Trays weighing up to 50 kg stand on top of a small indoor transport vehicle, and this removable panel closes the opening through which its battery is changed. It lies in a 3 mm thick rim with an opening of 341.2 x 237.2 mm and 6.6 mm corners, and must finish flush, because a 1 mm rubber mat is glued over it. Only the mat's corners are held by a tape that peels and sticks again: they fold back off the screws, and serve as grips to lift the panel. Under it is a flat steel frame with a clear opening of 306 x 170 mm, shifted 9 mm lengthwise from the panel's centre; the frame has four M3 threads at the corners of a 316 x 212 mm rectangle on that centre. Take the load as 500 N on a small foot at mid-span. One person lifts the panel out, and the yearly need is 200.

Flush with a 3 mm rim means a 3 mm plate, so the question is whether aluminium is strong enough at that thickness. Taking a strip 170 mm wide across the 170 mm span, 500 N in the middle gives 500 x 170 / 4 = 21 Nm and about 83 MPa, with 1.9 mm of sag. That is the strip's average, and the stress peaks right under a small foot. For a plate held on all four sides and a foot 20 mm across, the handbook formula gives 3 x 500 / (2 pi x 3^2) x (1.33 ln(2 x 170 / (pi x 10)) + 0.93) = 109 MPa. 5052-H32 yields at 193 MPa, 1.8 times that, so the plate is strong enough. It weighs 0.65 kg, where steel would weigh 1.9 kg.

The outline is laser-cut to 340 x 236 mm with 6 mm corners, which leaves 0.6 mm all round. It rests on at least 8 mm of frame at the narrowest end. Four countersunk holes take M3 screws with their heads 0.2 mm below the surface, so the mat lies flat over them. Powder coat protects the panel.

The model, in build123d:

```python
"""Hatch."""

from functools import cache
from build123d import *

CLEAR = {2: 2.4, 2.5: 2.9, 3: 3.4, 4: 4.5, 5: 5.5, 6: 6.6, 8: 9, 10: 11}  # ISO 273 medium
SUNK_HEAD = 2.24  # ISO 10642 head, in diameters
DECK_THICK = 3
HATCH_LENGTH = 340
HATCH_WIDTH = 236
HATCH_CORNER = 6
HATCH_SCREW_INSET, HATCH_SCREW_SUNK = 12, 0.2  # under the mat's corners


def corners_of(length, width):
    return [(x * length / 2, y * width / 2) for x in (-1, 1) for y in (-1, 1)]


def section(points):
    """Half section of a turned piece. A point is (r, z), (r, z, chamfer) or (r, z, 0, blend radius)."""
    with BuildSketch() as half:
        Polygon(*[p[:2] for p in points], align=None)
        for r, z, *edge in (p for p in points if len(p) > 2):
            corner = half.vertices().sort_by_distance((r, z, 0))[0]
            chamfer(corner, edge[0]) if edge[0] else fillet(corner, edge[1])
    return Plane.XZ * half.sketch


@cache
def countersunk(d, depth, sunk=0):
    """A clearance hole for an ISO 10642 screw whose head lies so far under the face."""
    head = SUNK_HEAD * d / 2 + sunk
    with BuildPart() as hole:
        revolve(section([(0, 0), (0, -depth), (CLEAR[d] / 2, -depth), (CLEAR[d] / 2, CLEAR[d] / 2 - head), (head, 0)]), Axis.Z)
    return hole.part


def on_face(points, z, down=False):
    """Places on a level face, their z pointing out of it."""
    return [Pos(x, y, z) * Rot(180 if down else 0, 0, 0) for x, y in points]


HATCH_BOLTS = corners_of(HATCH_LENGTH - 2 * HATCH_SCREW_INSET, HATCH_WIDTH - 2 * HATCH_SCREW_INSET)


@cache
def make_hatch():
    """Screwed to the top frame, in the rim's opening."""
    with BuildPart() as hatch:
        with BuildSketch():
            RectangleRounded(HATCH_LENGTH, HATCH_WIDTH, HATCH_CORNER)
        extrude(amount=DECK_THICK)
        with Locations(on_face(HATCH_BOLTS, DECK_THICK)):
            add(countersunk(3, DECK_THICK, HATCH_SCREW_SUNK), mode=Mode.SUBTRACT)
    return hatch.part


result = make_hatch()
```
